The floor of a four-duct quadcopter locates the ducts, carries the electronics and holds the battery; 25 a year.

Datum: craft centre, z = 0 at the ducts' underside, y rearward.
- Duct axes: (±88.4, ±88.4). Exit edges, radius 81 to 84.8 mm, rest at z = 0. Each duct has a 12.8 mm channel facing the centre.
- Threaded M3 posts, 4.5 mm hexagons, 37 mm long: 64 mm out on all four axes, within lugs of 4.3 mm radius, and 125.4 mm out left, right and rear. The lugs and sleeves round them also stack 37 mm high, under an upper joiner. Screws squeeze the lugs with 250 N.
- Front: the chin, a separate lower joiner, has a recess 4 mm deep for the floor's end, of 7.3 mm radius round the post at 64 mm and open across the chin's full width from 64.3 mm inward.
- Boards: M3 holes on a 30.5 mm square.
- Battery: 35 x 30 mm, 90 to 105 mm long, crosswise at y = 14, with a 1 mm pad above and a 20 x 1.2 mm strap below. Pull: 20 N. Ground: z = -38; keep 5 mm clear.
- Video transmitter, 20 x 22 mm, at y = -42, needs air below; radio, 20 x 19 mm, at y = 44.5.
- Two 4.5 mm battery leads with a 16 x 8 mm plug pass at y = -16.5.
- Printer bed: 250 mm.

Ground clearance decides the shape. Under a flat 4 mm plate the battery strap would clear the ground by only 38 - 4 - 1 - 30 - 1.2 = 1.8 mm. The floor therefore rises to z = 0 to 4 between the ducts, and a 107 x 37 mm recess lets the pack up under it: 5.8 mm clear.

Below z = 0, three 4 mm arms and a rim carry the ducts' edges and lugs. The front ends in a tab. Keys 12.4 mm wide enter the ducts' channels and set their angle.

Post pockets are 0.6 mm deep, so the posts sink and the screws squeeze the lugs. Board screw heads sink 1.8 mm, clear of the battery.

The transmitter stands on two rails over a vent. An 18 x 16 mm hatch passes the plug, and slots take strap and ties.

It is printed solid in ABS, arms down, with support under the floor, which lies 4 mm above the bed. Turned by 45°, it measures 191 mm square; straight, its arms would span 265 mm.

CAD program (CadQuery, mm):

```python
"""Bottom plate. The bay's floor, which places and clocks the shrouds, with the rear and side lower joiners. It lies on the printer's diagonal: the nose is at 225 degrees."""

import math
import cadquery as cq

HALF_SPAN = 88.4  # centre to a motor along x and y: a 250 diagonal
INNER_POST = -24.4
OUTER_POST = 37
POST_SINK, POST_BORE = 0.6, 5.6  # it stands in a pocket and ends short of the upper joiner, so its screws squeeze the lugs
M3_CLEAR = 3.4
HEAD_CLEAR = 6.6
PRINT_GAP, LEAD_IN = 0.3, 0.5
TAIL_R = 84.8
ARCH_WIDTH, ARCH_WALL = 16, 1.6  # the wide spoke is an arch, open below
NOTCH_WIDTH = 3.4
KNUCKLE_R = 4.3
EAR_R = 7
PLATE, PLATE_EDGE_R, RIM, RIM_REACH = 4, 83.6, 4.4, 50  # the lower joiners, and the rim that the shrouds' exit edges stand on
PLATE_BEVEL = 2.4  # keeps the plate's lower edge out of the ducts' flared exits
FLOOR, KEY_REACH, KEY_PLAY = 4, 2.5, 0.2  # the floor lies up between the shrouds, and the battery up under it
RECESS_PLAY = 1  # round the battery
LONG_PACK = 105  # the recess also takes the usual 1800 mAh pack, 105 x 35 x 30
FLOOR_VENT, RAIL_SIZE = (12, 14), (2.6, 18, 2.4)  # the video transmitter stands on two rails over its vent
STACK_SINK = 1.8  # the heads over the battery lie inside the floor
BOARD_HOLES = 30.5
LEAD_D, LEAD_HATCH, HATCH_Y, HATCH_ROUND, LEAD_TIE_Y = 4.5, (18, 16), -16.5, 2, -28  # 12 AWG silicone wire; an XT60 passes the hatch
MODULE_WIDTH = 20
VTX_Y = -42
RADIO_Y = 44.5
BATTERY_SIZE, BATTERY_Y = (90, 35, 30), 14  # set back, to balance the camera
STRAP_SLOT = (21.5, 3)
SMALL_TIE = (2.5, 1)

inner, outer = HALF_SPAN + INNER_POST, HALF_SPAN + OUTER_POST
floor_reach, floor_edge = inner - KNUCKLE_R - PRINT_GAP, TAIL_R + PRINT_GAP


def ducts(radius, height):
    """A cylinder round each motor's axis."""
    return cq.Workplane("XY").rarray(2 * HALF_SPAN, 2 * HALF_SPAN, 2, 2).circle(radius).extrude(height)


middle = (
    cq.Workplane("XY")
    .rect(2 * RIM_REACH, 2 * RIM_REACH)
    .extrude(-PLATE)
    .cut(ducts(PLATE_EDGE_R + RIM, -PLATE))
)
key = (
    cq.Workplane("XY")
    .box(4 * KEY_REACH, ARCH_WIDTH - 2 * ARCH_WALL - 2 * KEY_PLAY, FLOOR, centered=(False, True, False))
    .edges("|Z and >X")
    .chamfer(2 * LEAD_IN)
    .translate((-4 * KEY_REACH, 0, 0))
)

# Under the shrouds: three arms, a tab for the chin and a rim, with a recess across them for the battery
side_arms = cq.Workplane("XY").slot2D(2 * outer + 2 * EAR_R, 2 * EAR_R).extrude(-PLATE)
rear_arm = (
    cq.Workplane("XY", origin=(0, (outer - inner) / 2, 0))
    .slot2D(outer + inner + 2 * EAR_R, 2 * EAR_R, 90)
    .extrude(-PLATE)
)
recess = (
    cq.Workplane("XY", origin=(0, BATTERY_Y, 0))
    .rect(LONG_PACK + 2 * RECESS_PLAY, BATTERY_SIZE[1] + 2 * RECESS_PLAY)
    .extrude(-PLATE)
)
bevels = (
    cq.Workplane("XY", origin=(0, 0, -PLATE))
    .rarray(2 * HALF_SPAN, 2 * HALF_SPAN, 2, 2)
    .eachpoint(cq.Solid.makeCone(PLATE_EDGE_R + PLATE_BEVEL, PLATE_EDGE_R + PLATE_BEVEL - PLATE, PLATE), True)
)
plate = (
    cq.Workplane("XY")
    .rect(2 * inner, 2 * inner)
    .extrude(-PLATE)
    .union(side_arms)
    .union(rear_arm)
    .cut(ducts(PLATE_EDGE_R, -PLATE))
    .cut(middle)
    .cut(recess)
    .cut(bevels)
)

# Between the shrouds: each stops against a flank of the floor, with a key in its wide spoke
keys = (
    cq.Workplane("XY")
    .polarArray(HALF_SPAN * math.sqrt(2) - floor_edge + KEY_REACH, 45, 360, 4)
    .eachpoint(key.val(), True)
)
floor = (
    cq.Workplane("XY")
    .rect(2 * floor_reach, 2 * floor_reach)
    .extrude(FLOOR)
    .cut(ducts(floor_edge, FLOOR))
    .union(keys)
)
rails = (
    cq.Workplane("XY", origin=(0, VTX_Y, FLOOR))
    .rarray(FLOOR_VENT[0] + RAIL_SIZE[0] + 1, 1, 2, 1)
    .box(*RAIL_SIZE, centered=(True, True, False))
)
plate = plate.union(floor).union(rails)

# A pocket and a screw hole for each standoff
plate = (
    plate.polarArray(inner, 0, 360, 4)
    .cboreHole(M3_CLEAR, POST_BORE, POST_SINK)
    .polarArray(outer, 0, 180, 3)
    .cboreHole(M3_CLEAR, POST_BORE, POST_SINK)
)

module_tie_x = (MODULE_WIDTH + SMALL_TIE[1]) / 2
lead_tie_x = (2 * LEAD_D + SMALL_TIE[1]) / 2
ties = [(side * module_tie_x, y) for y in (VTX_Y, RADIO_Y) for side in (-1, 1)]
ties += [(side * lead_tie_x, LEAD_TIE_Y) for side in (-1, 1)]
plate = (
    plate.rarray(BOARD_HOLES, BOARD_HOLES, 2, 2)
    .circle(HEAD_CLEAR / 2)
    .cutBlind(STACK_SINK)
    .rarray(BOARD_HOLES, BOARD_HOLES, 2, 2)
    .circle(M3_CLEAR / 2)
    .cutBlind(FLOOR)
    .pushPoints(ties)
    .rect(SMALL_TIE[1] + 1, NOTCH_WIDTH)
    .cutBlind(FLOOR)
)
strap_slots = (
    cq.Workplane("XY", origin=(0, BATTERY_Y, 0))
    .rarray(1, BATTERY_SIZE[1] + STRAP_SLOT[1] - 2 * PRINT_GAP, 1, 2)
    .rect(*STRAP_SLOT)
    .extrude(FLOOR)
    .edges("|Z")
    .fillet(0.6)
)
# The bay's air leaves under the video transmitter
vent = (
    cq.Workplane("XY", origin=(0, VTX_Y, 0))
    .rect(*FLOOR_VENT)
    .extrude(FLOOR)
    .edges("|Z")
    .fillet(HATCH_ROUND)
)
# The battery's leads bend out through a hatch
hatch = (
    cq.Workplane("XY", origin=(0, HATCH_Y, 0))
    .rect(*LEAD_HATCH)
    .extrude(FLOOR)
    .edges("|Z")
    .fillet(HATCH_ROUND)
)
hatch_x, hatch_y = LEAD_HATCH[0] / 2 + 0.5, LEAD_HATCH[1] / 2 + 0.5
plate = (
    plate.cut(strap_slots)
    .cut(vent)
    .cut(hatch)
    .edges(
        cq.selectors.BoxSelector(
            (-hatch_x, HATCH_Y - hatch_y, -0.1), (hatch_x, HATCH_Y + hatch_y, 0.1), boundingbox=True
        )
    )
    .fillet(1)
)

result = plate.rotate((0, 0, 0), (0, 0, 1), -45)
```
